- Carry a track's drive sprocket on the shaft of a hydraulic motor.
- All distances run outward from the shaft's shoulder.
- Shaft: 32 mm across and 58 long, with an M10 thread in its end. The key is 10 x 8 x 45 with round ends, and stands 3 mm proud.
- Sprocket: 20 mm thick, bore 64, four 11 mm holes on an 88 mm circle; its middle plane must lie at 32.
- The beam plate round the shaft ends at 2, and has a hole of 82.95 mm.
- Torque: 500 N m rated, 660 if the track jams. The track pulls sideways with 3.3 kN, and 6.1 at most.
- Silt and water; 120 a year.
- The sprocket must come off without disturbing the motor.

The key settles the material. At 660 N m its flank carries 660 / 0.016 = 41 kN on 35 × 3 mm, or about 390 MPa. At the rated 500 N m it is still about 300 MPa. Both are above the yield of C45 bar this thick, about 275 MPa. The steel round the key might bear that in a rare jam, but not at every hard start and reversal, which would widen the keyway. So the hub must be made of 42CrMo4, quenched and tempered, which yields at about 550 MPa in this thickness. This stays the hub's weak spot. It is turned in two chuckings, then the keyway is broached right through.

The body is 63.8 mm across, so it passes the beam plate's hole with more than 9 mm all round, and centres the sprocket. A flange 110 across and 12 thick has its face at 22, which puts the sprocket's middle at 32. It starts at 10, 8 mm clear of the plate. Its four M10 threads take the sprocket's bolts from outside.

The hub is 59 mm long, 1 mm more than the shaft, so that a washer under the end screw clamps the hub and not the shaft.

CAD program (CadQuery, mm):

```python
"""Sprocket hub."""

import cadquery as cq

LEAD_IN = 0.8
KEYS = {25: (8, 7, 20, 4, 3.3), 32: (10, 8, 45, 5, 3.3)}
TRACK_Y = 262
WHEEL_T, WHEEL_BORE, WHEEL_BOLT_R, WHEEL_BOLTS = 20, 64, 44, 4
HUB_D, HUB_FLANGE_D, HUB_FLANGE_T, HUB_LENGTH = WHEEL_BORE - 0.2, 110, 12, 58
BEAM_GAP = 60
INNER_BEAM_T = 12
BEAM_INSIDE = TRACK_Y - BEAM_GAP / 2 - INNER_BEAM_T
ORBIT_SHAFT_D = 32
ORBIT_SHOULDER = 10
ORBIT_SHAFT_END = 68
SPROCKET_HUB_LENGTH = ORBIT_SHAFT_END - ORBIT_SHOULDER + 1
SPROCKET_SEAT = TRACK_Y - WHEEL_T / 2 - BEAM_INSIDE - ORBIT_SHOULDER


def hub_keyway(d):
    """A keyway on the +x side of a bore along z."""
    return cq.Workplane("XY").box(d / 2 + KEYS[d][4], KEYS[d][0], 4 * HUB_LENGTH, centered=(False, True, True))


def hub_flange(seat):
    """A flange that carries a wheel on its face at seat."""
    return (
        cq.Workplane("XY", origin=(0, 0, seat - HUB_FLANGE_T))
        .circle(HUB_FLANGE_D / 2)
        .extrude(HUB_FLANGE_T)
        .faces("<Z or >Z")
        .edges()
        .chamfer(LEAD_IN)
    )


hub = (
    cq.Workplane("XY")
    .circle(HUB_D / 2)
    .extrude(SPROCKET_HUB_LENGTH)
    .union(hub_flange(SPROCKET_SEAT))
    .faces(">Z")
    .workplane(origin=(0, 0, 0))
    .hole(ORBIT_SHAFT_D)
    .faces("<Z or >Z")
    .edges()
    .chamfer(LEAD_IN)
    .cut(hub_keyway(ORBIT_SHAFT_D))
    .faces(">Z")
    .workplane(origin=(0, 0, 0))
    .polarArray(WHEEL_BOLT_R, 45, 360, WHEEL_BOLTS)
    .hole(10)
)

result = hub
```
